- Steel shot flies into a separator box through a duct. This part stops it and lets it fall back toward the duct, through a cross draught, into a hopper below.
- Distances count from the work wall, heights from the machine's base.
- Duct opening: 370 mm wide, at distance 203, heights 712 to 783. Box: 384 mm wide inside. Hopper rim: height 697.
- The part hangs from a removable lid and must lift out with it, through a hatch 348 mm wide that spans distances 284 to 470.
- Lid's inner face: height 837.9 at distance 385, sloping 7.7°; joined permanently.
- A wear plate, 296 × 76 × 4 mm, covers the face toward the duct. It is centred at height 790 and held by two M5 bolts, 220 mm apart, from behind.
- Air must be able to pass beneath the part.
- 10 a year.

The wear plate takes the blows above height 752, except on a bare 20 mm at each side of the part, so the part behind it can be 3 mm mild steel S235, laser-cut and folded once.

An upright face hangs at distance 385 from the lid down to height 742. From there a lip slopes 35 mm toward the duct while it drops 30 mm, and so throws the falling shot forward into the draught. It ends at height 712, which leaves 15 mm above the hopper's rim and the open hopper beneath for the air.

The width is 336 mm: 6 mm free at each side of the hatch, so it lifts out without catching. Two 5.5 mm holes take the wear plate's bolts.

The hatch keeps the part narrower than the duct: 17 mm of the opening at each side is not covered, and by itself the part would let shot fly past through the 24 mm gaps to the box's walls. So the box's designer is asked for two fixed strips of 4 mm wear steel, 32 mm wide and 81 mm long, welded upright to its side walls from height 712 up to the roof at 793, with their front faces at distance 390. They lap 8 mm behind the part and stand 5 mm clear of it, which leaves it free to lift out. They can't follow it above the roof: there 6 mm at each side stays open in the hatch, and 10 mm in the lid, and some shot can still get past. The box doesn't have these strips yet, and must get them before the part is made.

The lip itself is bare, because the wear plate ends at height 752. So 40 of the duct's 71 mm of height face bare steel. Shot that enters low strikes it directly, so it will wear first and should be inspected, together with the bare sides, whenever the lid is off.

CAD program (build123d, mm):

```python
"""Deflector. Stops the rebound and spills it forward through the draught; it comes out with the lid.

y is minus the distance from the work wall, so the duct lies toward +y; z is the height."""

from math import radians, tan
from build123d import *

CLEAR = {4: 4.5, 5: 5.5, 6: 6.6, 8: 9, 10: 11, 12: 13.5}
RUBBER = 3
SQUEEZE = 0.5
ROOF_LINER_BOLT = 110
ROOF_Z = 793
ROOF_T = 5
HATCH_HALF = 174
HATCH_Y = (-284, -470)
LID_T = 3
HUMP_TOP = (826, 850)
HUMP_LEAN = 18
LID_AT = ROOF_Z + ROOF_T + RUBBER - SQUEEZE
DEFLECTOR_Y = -385
DEFLECTOR_T = 3
DEFLECTOR_LINER_Z = 790
LOW = (Align.CENTER, Align.CENTER, Align.MIN)


def rounded(corners):
    with BuildSketch() as shape:
        Polygon(*[c[:2] for c in corners], align=None)
        for corner in corners:
            if len(corner) > 2:
                fillet(shape.vertices().sort_by_distance(corner[:2])[0], corner[2])
    return shape.sketch


def folded(line, thick, radius):
    """The section of a folded sheet: the line is one face, and the metal lies to its left."""
    points = [Vector(p) for p in line]
    ways = [(b - a).normalized() for a, b in zip(points, points[1:])]
    lefts = [Vector(-w.Y, w.X) for w in ways]
    near, far = [tuple(points[0])[:2]], [tuple(points[0] + lefts[0] * thick)[:2]]
    for k, point in enumerate(points[1:-1]):
        to_left = ways[k].cross(ways[k + 1]).Z > 0
        mitre = point + (lefts[k] + lefts[k + 1]) * thick / (1 + lefts[k].dot(lefts[k + 1]))
        near.append((point.X, point.Y, radius + thick * to_left))
        far.append((mitre.X, mitre.Y, radius + thick * (not to_left)))
    return rounded([*near, tuple(points[-1])[:2], tuple(points[-1] + lefts[-1] * thick)[:2], *far[::-1]])


def aimed(at, way):
    return Location(Plane(origin=at, z_dir=way))


def bore(at, way, d, depth, point=False):
    """A hole in the open part, from a point along a direction; a blind one may end in the drill's point."""
    with Locations(aimed(at, way)):
        Cylinder(d / 2, depth, align=LOW, mode=Mode.SUBTRACT)
    if point:
        core = d * 0.82
        with Locations(aimed(Vector(at) + Vector(way) * depth, way)):
            Cone(core / 2, 0, core * 0.3, align=LOW, mode=Mode.SUBTRACT)


def liner_bolts(y=0):
    return [(-ROOF_LINER_BOLT, y), (ROOF_LINER_BOLT, y)]


def liner_holes(seat, thick):
    """Bolt holes in the open part, for a liner that lies under that seat."""
    for x, y in liner_bolts():
        bore(seat.from_local_coords((x, y, 0)), seat.z_dir, CLEAR[5], thick)


def hump_line():
    """The inner face of the lid's hump, from its rear foot to its front foot."""
    foot, rear, front = LID_AT + LID_T, HATCH_Y[1] - 3, HATCH_Y[0] + 3
    return [(rear, foot), (rear, HUMP_TOP[0]), (front - (HUMP_TOP[1] - foot) * tan(radians(HUMP_LEAN)), HUMP_TOP[1]), (front, foot)]


def under_hump(y):
    """The inner face of the lid's top, at that distance from the wall."""
    _, (rear, low), (crest, high), _ = hump_line()
    return Plane((0, y, low + (high - low) * (y - rear) / (crest - rear)), x_dir=(1, 0, 0), z_dir=(0, low - high, crest - rear))


DEFLECTOR_SEAT = Plane((0, DEFLECTOR_Y + DEFLECTOR_T, DEFLECTOR_LINER_Z), x_dir=(1, 0, 0), z_dir=(0, -1, 0))

line = [(DEFLECTOR_Y, under_hump(DEFLECTOR_Y).origin.Z), (DEFLECTOR_Y, 742), (DEFLECTOR_Y + 35, 712)]
with BuildPart() as deflector:
    extrude(Plane.YZ * folded(line, DEFLECTOR_T, DEFLECTOR_T), HATCH_HALF - 6, both=True)
    liner_holes(DEFLECTOR_SEAT, DEFLECTOR_T)

result = deflector.part
```
